Two angle sensors and a small solenoid need a common carrier behind the motor of a robot's wrist joint. Datum: the joint axis and the tops of three pillars, z 0.

- Pillars: M3 at radius 25, at 90, 210 and 330°. Ø2 dowels stand 2.5 mm proud at radius 20, at 90 and 330°; their distance may vary by 0.3 mm.
- Motor's sensor ring: top at z −3.3. Its reader hangs below the carrier, centred at radius 13.5, 237°.
- Output's sensor ring: underside at z 6.3. Its reader stands on top, at radius 10.5, 118°.
- Readers: 2.5 mm high, gap 0.8 mm; two M2 screws each, 2.5 mm outward of centre and 5.5 mm to either side.
- Solenoid: Ø14, nose M8 × 0.75, at radius 19, 180°.
- Steady bush for a central tube: outside Ø13.06.
- Keep clear: 5.5 mm hexagon posts at radius 30, at 60, 180 and 300°.

The carrier comes off for repair and must return to the same place. 3,000 a year.

The two rings leave 3 mm between the readers' backs, so the carrier is a flat 3 mm sheet. That also gives the solenoid's fine thread four turns.

The blank is laser-cut from 5052: a Ø39 disc with three 9 mm arms to the pillars and a 15 mm arm under the solenoid, which ends at radius 26.5, just inside the post there. The accurate holes follow in one set-up on the mill, since readers, bush and dowels must agree with each other.

M3 screws in 3.4 mm holes can't locate the plate, so the dowels do. One stands in a reamed hole of Ø2.03. The other lies in a slot 2.03 wide and 2.6 long that points at the first. It stops rotation, yet accepts 0.3 mm of error in their distance either way. The steady bush is pressed into a central Ø13 hole, and the readers' M2 threads are cut straight into the sheet.

CAD program (build123d, mm):

```python
"""Small encoder plate."""

import math
from build123d import *

CLEAR = {2: 2.4, 2.5: 2.9, 3: 3.4, 4: 4.5, 8: 9}
SEAM = 6.5
RECESS = 5
FLANGE_H = RECESS + SEAM
COUPLING_FROM, COUPLING_TO = 30, 150
PRELOAD_H = 1
MOTOR_RING_H = 2.5
READER_H = 2.5
READER_GAP = 0.8
READER_HOLES = [(2.5, -5.5), (2.5, 5.5)]
READER_T = 1
PILLAR_H = 16.5
SPIDER_T = 3
DOWEL_HOLE = 2.03
DOWEL_INSET = 5
DOWEL_ANGLES = (90, 330)
DOWEL_SLOT_L = 2.6
PILLAR_ANGLES = (90, 210, 330)
BRAKE_ANGLE = 180
MOTOR_READER_ANGLE = 237
OUTPUT_READER_ANGLE = 118
SOLENOID_D = 14
SOLENOID_THREAD = 8
FRONT_FLANGE_T = 2
SEAT_LIP = 1.2
SPIGOT_H = 2
GEAR_PILOT = 1
SHAFT_NOSE, SEAL_GAP, NOSE_GAP = 2.8, 0.3, 0.5
BUSH_HEAD = 1.5
HUB_COLLAR = 3
HUB_LIP = 1
THROAT_T = 2
SHAFT_SNAP_DEPTH = 0.4
CAP_POCKET = 4
CAP_FLOOR = 2


class JointSize:
    """Places along the barrel that follow from a module's sizes."""

    def __init__(self):
        self.seat = self.port - RECESS
        self.coupling_angles = [side + a for side in (0, 180) for a in range(COUPLING_FROM, COUPLING_TO + 1, self.coupling_step)]
        self.flange_z = -self.front - FLANGE_H
        self.shoulder = self.gear_l - self.front
        self.plate_stop = self.shoulder + FRONT_FLANGE_T
        self.front_bearing_z = self.shoulder - self.bearing_reach
        self.seal_z = self.front_bearing_z - THROAT_T - self.seal_w
        self.stack_z = self.plate_stop + self.bearing_w + 2.5
        self.winding_top = self.stack_z + self.stack + self.end_turn
        self.sleeve_top = self.winding_top + SPIGOT_H + 0.5
        self.deck = self.sleeve_top + self.rear_t
        self.rear_bearing_z = self.deck - SEAT_LIP - PRELOAD_H - self.bearing_w
        self.cam_z = -self.front + GEAR_PILOT + 0.5
        self.shaft_z = self.cam_z - self.clip_collar - SHAFT_NOSE
        self.flange_floor = self.cam_z - self.clip_collar - SEAL_GAP - self.flange_z
        self.hub_h = self.shaft_z - NOSE_GAP - self.flange_z
        self.spider_z = self.deck + PILLAR_H
        self.motor_ring_z = self.spider_z - READER_H - READER_GAP - MOTOR_RING_H
        self.shaft_l = self.motor_ring_z + MOTOR_RING_H - self.shaft_z
        self.spider_top = self.spider_z + SPIDER_T
        self.output_ring_z = self.spider_top + READER_H + READER_GAP
        self.board_z = self.spider_top + self.board_post
        self.tube_z = self.flange_z - HUB_COLLAR + HUB_LIP
        self.tube_l = self.board_z - BUSH_HEAD - self.tube_z
        self.hub_bore = self.tube_d - 0.5
        self.shaft_groove = self.bearing_bore - 2 * SHAFT_SNAP_DEPTH
        self.ring_seat_d = self.tube_d - 1
        self.dowel_r = self.pillar_r - DOWEL_INSET
        self.pad_h = self.top - CAP_POCKET - CAP_FLOOR - self.post_l - self.deck
        self.end_d = self.bearing_bore - 1
        self.winding_d = self.stator_d - 3


class Small(JointSize):
    """Sizes of the wrist joint's module."""
    name = "Small"
    nose_d, barrel_d, wall = 75, 77, 2
    front, port, top = 48, 48, 59
    rim = (22, 27.5, 42)
    crease, blend = 20, 6
    bead_d, cap_d, lip_d = 79, 74, 71.9
    post_l, post_r, post_angles = 40, 30, (60, 180, 300)
    plate_d, coupling_r, bolt, coupling_l, keyhole_d = 72, 31, 3, 12, 6.8
    coupling_step, coupling_grade, twist = 30, 8.8, 10
    hub_rib_r, mid_rib_r, pocket_floor, window = 11.5, 24.5, 25, 17
    gear_size, ratio, gear_d, gear_l, gear_r, gear_screws, gear_screw_l = 14, 101, 70, 23.5, 32, 8, 25
    spline_d, spline_w, flex_d, pilot_d, race_z, brim_t, cam_l = 50, 7, 35.5, 38, 4.5, 2.5, 9
    flange_r, flange_angles, flange_screw_l = 22, [a for a in range(0, 360, 30) if a % 90], 14
    stator_d, stator_bore, stack, end_turn, rotor_bore = 50, 31, 14, 4.5, 20
    bearing, bearing_bore, bearing_d, bearing_w, bearing_ring = 6803, 17, 26, 5, 19.9  # clearance C3
    bearing_reach, bore_groove, bore_snap_t, bore_snap_w = 4, 26.8, 1.2, 1.75
    seal_d, seal_w, shaft_bore, flats, clip_groove, clip_t = 25, 4, 12, 14.6, 15.2, 1
    journal_d, inner_seal_d, inner_seal_w, clip_collar = 14, 20, 3, 2.4
    web, front_plate_d, rear_d, rear_t, boss_r, boss_angles = 6, 56, 70, 3, 31.5, (45, 135, 225, 315)
    tube_d, tube_bore, hub_d, hub_r, hub_screw, hub_screw_l, hub_t = 11, 8, 26, 9.5, 2, 5, 2.5
    star_r, star_root, point_w, brake_r, motor_disc_r, output_disc_r = 16, 12, 4, 19, 13.5, 10.5
    pillar_r, spider_r, lead_r, plug_r, socket_r, board_d, board_post = 25, 19.5, 22.5, 26.5, 23, 66, 12
    sensor_r, sensor_plug_angle, bus_wire_d = 20, 314, 1.7
    clutch_d, shim_d, wave_t, wave_turns, wave_force = 22, 22, 0.2, 3, 80
    preload_t, preload = 0.2, 23
    rated, peak, speed, amps = 13.5, 34, 180, 2.8


SMALL = Small()


def polar(r, angle):
    return r * math.cos(math.radians(angle)), r * math.sin(math.radians(angle))


def circle_of(r, angles, z=0, down=False):
    """Places on a bolt circle, x outward; down turns them over."""
    return [Rot(0, 0, a) * Pos(r, 0, z) * Rot(180 * down, 0, 0) for a in angles]


def reader_places(s):
    """On the encoder plate: the motor's reader hangs under it, the output's stands on it."""
    return circle_of(s.motor_disc_r, [MOTOR_READER_ANGLE], down=True) + circle_of(s.output_disc_r, [OUTPUT_READER_ANGLE], SPIDER_T)


def reader_screw_places(s):
    return [place * Pos(*hole, READER_T) for place in reader_places(s) for hole in READER_HOLES]


def encoder_plate_outline(s):
    with BuildSketch() as sketch:
        Circle(s.spider_r)
        with Locations(circle_of(s.pillar_r / 2, PILLAR_ANGLES)):
            SlotCenterToCenter(s.pillar_r, 9)
        with Locations(circle_of(s.brake_r / 2, [BRAKE_ANGLE])):
            SlotCenterToCenter(s.brake_r, SOLENOID_D + 1)
    return sketch.sketch


def dowel_slot(s):
    """The second dowel lies in a slot that points at the first: it clocks the plate whatever their distance."""
    first, second = (Vector(polar(s.dowel_r, angle)) for angle in DOWEL_ANGLES)
    with BuildSketch(Plane(second, x_dir=first - second, z_dir=(0, 0, 1))) as sketch:
        SlotOverall(DOWEL_SLOT_L, DOWEL_HOLE)
    return sketch.sketch


s = SMALL

with BuildPart() as part:
    extrude(encoder_plate_outline(s), SPIDER_T)
    Hole(s.tube_d / 2 + 1)
    with Locations(circle_of(s.pillar_r, PILLAR_ANGLES)):
        Hole(CLEAR[3] / 2)
    with Locations(polar(s.dowel_r, DOWEL_ANGLES[0])):
        Hole(DOWEL_HOLE / 2)
    extrude(dowel_slot(s), SPIDER_T, mode=Mode.SUBTRACT)
    with Locations(circle_of(s.brake_r, [BRAKE_ANGLE])):
        Hole(SOLENOID_THREAD / 2)
    with Locations(reader_screw_places(s)):
        Hole(1)

result = part.part
```
